Job: close the suction duct in a window robot's base and carry the blower above it. Datum: fan axis, at the level of the base's boss tops; mm.

- Duct: 27 wide, walls 2, end centres at R47, −23° and 157°; wall tops at z −1.35, under foam.
- Bosses, 6 across, for 2.9 screws: R44 at 88°, 128°, 268°, 308°; R66.5 at −23°, 157°.
- The fan housing, bore 77, outside 81, stands on z 2 and must be centred. It shares the four R44 screws.
- The impeller's neck, 22.4 across, turns at 19,000 rpm and reaches down to z 0; the rest of the wheel, R35, stays above z 3.2.
- A circuit board, underside z 22.5, 1.6 thick, needs support and guidance at its 2.2 holes: (49,−4.2), (57.5,−15.5).
- Its soft pressure tube, 5 outside, comes down at (50,−22), ending at z 12; it must find its way in blind and seal.
- Vacuum 2.8 kPa; 60,000 a year.

The vacuum pulls on the duct's opening with only about 9 N, so a 2 mm ABS plate is enough; position matters more than strength. One moulding holds all the positions.

Below, four short cups fit over the R44 bosses. Above, a ring 1.5 mm high, with 0.15 mm radial play, centres the housing. The neck runs in a 23.6 mm bore, 0.6 mm clear all round, which limits leakage without rubbing.

The tube is soft and its entry is hidden by the board. Two props stand over the duct's walls and end in 2 mm pins, 5.5 mm long, that catch the board first. A funnel 7.2 mm wide then leads the tube into a bore of about 4.6 mm, which squeezes it tight over 3 mm. A 1.6 mm hole joins it to the duct.

The model, in CadQuery:

```python
"""Duct cover. It is built on the brief's datum; only COVER_Z, MAIN_AT and TAP_SEAT count their heights from 30 mm below it."""

import math
import cadquery as cq

BOTH_ENDS = (0, 180)  # each screw has a twin half a turn away
BOSS_R = 3
CLEAR = 3.3
DUCT_TURN, DUCT_SPAN, DUCT_R, DUCT_WALL = -23, 47, 13.5, 2
COVER_Z = 30
COVER_T = 2
INLET_D = 23.6
FAN_R = 40.5
FAN_WALL = 2
EAR_R = 4.2


def polar(r, angle):
    return r * math.cos(math.radians(angle)), r * math.sin(math.radians(angle))


FAN_SCREWS = [polar(44, angle + end) for angle in (88, 128) for end in BOTH_ENDS]
END_SCREWS = [polar(66.5, DUCT_TURN + end) for end in BOTH_ENDS]
MAIN_AT = cq.Vector(72, 0, 52.5)
BOARD_PROPS = [(49, -4.2), (57.5, -15.5)]
PROP_PIN = (2, 5.5)
SENSOR_XY = (50, -22)
SENSOR_BODY = (7, 7, 3.5)
TUBE_D, TUBE_L, TAP_GRIP, TAP_FUNNEL = 5, 7, 3, (3.6, 2)  # the funnel's radius and depth
TAP_SEAT = MAIN_AT.z - SENSOR_BODY[2] - TUBE_L  # where the tube ends


def pins(places, z0, z1, r0, r1):
    """Tapered posts or cores from height z0 to z1."""
    post = cq.Solid.makeCone(r0, r1, z1 - z0)
    return (
        cq.Workplane("XY", origin=(0, 0, z0))
        .pushPoints(places)
        .eachpoint(lambda loc: post.moved(loc), True)
    )


def ear(x, y, root):
    """A lug that reaches from the radius root to a screw."""
    reach = math.hypot(x, y) - root
    return (
        cq.Workplane(cq.Plane((x, y, 0), (x, y, 0), (0, 0, 1)))
        .center(-reach / 2, 0)
        .slot2D(reach + 2 * EAR_R, 2 * EAR_R)
        .extrude(COVER_T)
    )


(funnel_r, funnel_h), (pin_d, pin_l), bore = TAP_FUNNEL, PROP_PIN, TUBE_D / 2 - 0.2
seat, mouth = MAIN_AT.z - COVER_Z, TAP_SEAT + TAP_GRIP + funnel_h - COVER_Z

outline_r = DUCT_R + DUCT_WALL + 1.5
cover = (
    cq.Workplane("XY")
    .slot2D(2 * (DUCT_SPAN + outline_r), 2 * outline_r, DUCT_TURN)
    .extrude(COVER_T)
    .union(cq.Workplane("XY").circle(FAN_R + 0.5).extrude(COVER_T))
)
for x, y in FAN_SCREWS + END_SCREWS:
    cover = cover.union(ear(x, y, FAN_R - 3))
cover = cover.cut(cq.Workplane("XY").circle(INLET_D / 2).extrude(COVER_T))
cover = cover.cut(
    cq.Workplane("XY").pushPoints(FAN_SCREWS + END_SCREWS).circle(CLEAR / 2).extrude(COVER_T)
)

# cups that fit over the chassis' bosses
cover = cover.union(pins(FAN_SCREWS, -1.5, 0, EAR_R - 0.1, EAR_R))
cover = cover.cut(pins(FAN_SCREWS, -1.5, 0, BOSS_R + 0.25, BOSS_R + 0.05))

# centres the fan housing
spigot = FAN_R - FAN_WALL - 0.15
cover = cover.union(
    cq.Workplane("XZ")
    .polyline([
        (spigot - 1.3, COVER_T),
        (spigot, COVER_T),
        (spigot - 0.05, COVER_T + 1),
        (spigot - 0.4, COVER_T + 1.5),
        (spigot - 1.25, COVER_T + 1.5),
    ])
    .close()
    .revolve(360, (0, 0, 0), (0, 1, 0))
)

# pressure tap: its funnel leads the sensor's tube into a tight bore
cover = (
    cover.union(pins([SENSOR_XY], COVER_T, mouth, funnel_r + 1, funnel_r + 0.7))
    .cut(pins([SENSOR_XY], mouth - funnel_h, mouth, bore + 0.05, funnel_r))
    .cut(pins([SENSOR_XY], COVER_T, mouth - funnel_h, bore - 0.1, bore + 0.05))
    .cut(cq.Workplane("XY").pushPoints([SENSOR_XY]).circle(0.8).extrude(COVER_T))
)

# these prop the main board behind its plugs, and locate it
cover = (
    cover.union(pins(BOARD_PROPS, COVER_T, seat, 2, 1.65))
    .union(pins(BOARD_PROPS, seat, seat + pin_l - 1, pin_d / 2 + 0.04, pin_d / 2 - 0.02))
    .union(pins(BOARD_PROPS, seat + pin_l - 1, seat + pin_l, pin_d / 2 - 0.02, 0.45))
)

result = cover
```
